A hand-cranked screw moves a circuit breaker's truck. It turns in a steel tube beam that crosses it, and the boss asked for here supports it there.

- The beam measures 40 mm along the screw and has 3 mm walls.
- The screw's journal is 16 mm in diameter. It runs in two flanged bushes, 18 mm outside, which reach 11 mm into the boss from either end. Their 24 mm flanges, 1 mm thick, pass up to 1 kN of thrust from two 32 mm collars on the screw to the boss's end faces.
- Two 20 mm bolts slide inside the beam, one on each side of the screw. Drawn, their ends come to 17 mm from the screw's axis.
- Each bolt ends in a 6 mm peg. With the bolt drawn, the peg stands in a 7 mm cross hole in the screw, midway through the beam, and bars the crank.
- Racking takes 4 N m, which one peg must withstand without being bent.
- Yearly need: 500.

The boss carries thrust, holds two bushes in line and backs the pegs. A turned ring of S235 does all three and can be welded into the beam.

It is 40 mm long, flush with the beam's faces, and bored 18 mm for the bushes. The screw's collars turn 1 mm off these faces and reach over the joint, so the weld is ground flush. The outside is 29.9 mm in diameter. That is more than the bushes' 24 mm flanges, and it leaves 2 mm to the drawn bolts at 17 mm from the axis. Under each flange the thrust presses on a ring from 18 to 24 mm in diameter: 1000 / 198 = 5 MPa.

A 6.8 mm hole crosses the boss at mid-length, between the bushes, and lets the pegs through. When someone turns the crank against a peg, 4 N m at the journal's 8 mm radius push it with 500 N. The bore stands only 1 mm off the journal, so the peg is held right beside the load. It is sheared at 500 / 28 = 18 MPa and hardly bent.

The model, in build123d:

```python
"""Screw boss."""

import math
from build123d import *

O = (0, 0)


def polar(centre, radius, angle):
    return centre[0] + radius * math.cos(math.radians(angle)), centre[1] + radius * math.sin(math.radians(angle))


HUB_D = 50
JOURNAL_D = 16
BEAM_D = 40
PEG_GUIDE_D = 6.8
BOSS_D = 30
BOSS_BORE = JOURNAL_D + 2
CUT = Mode.SUBTRACT


def rounds(d, axis, start, end, *places, mode=Mode.ADD):
    """Cylinders along an axis, at places given by the other two coordinates."""
    k, turn = {"x": (0, (0, 90, 0)), "y": (1, (90, 0, 0)), "z": (2, (0, 0, 0))}[axis]
    with Locations(*[(*p[:k], (start + end) / 2, *p[k:]) for p in places or [O]]):
        Cylinder(d / 2, abs(end - start), rotation=turn, mode=mode)


def holes(d, axis, start, end, *places):
    rounds(d, axis, start, end, *places, mode=CUT)


def cross_holes(d, *levers):
    """Holes across the z axis, given as (height, angle); each runs square to its angle from the x axis."""
    with Locations(*[Plane((0, 0, z), z_dir=(*polar(O, 1, angle + 90), 0)) for z, angle in levers]):
        Cylinder(d / 2, HUB_D, mode=CUT)


with BuildPart() as boss:
    rounds(BOSS_D - 0.1, "z", 0, BEAM_D)
    holes(BOSS_BORE, "z", 0, BEAM_D)
    cross_holes(PEG_GUIDE_D, (BEAM_D / 2, 90))  # it backs the pegs against the crank

result = boss.part
```
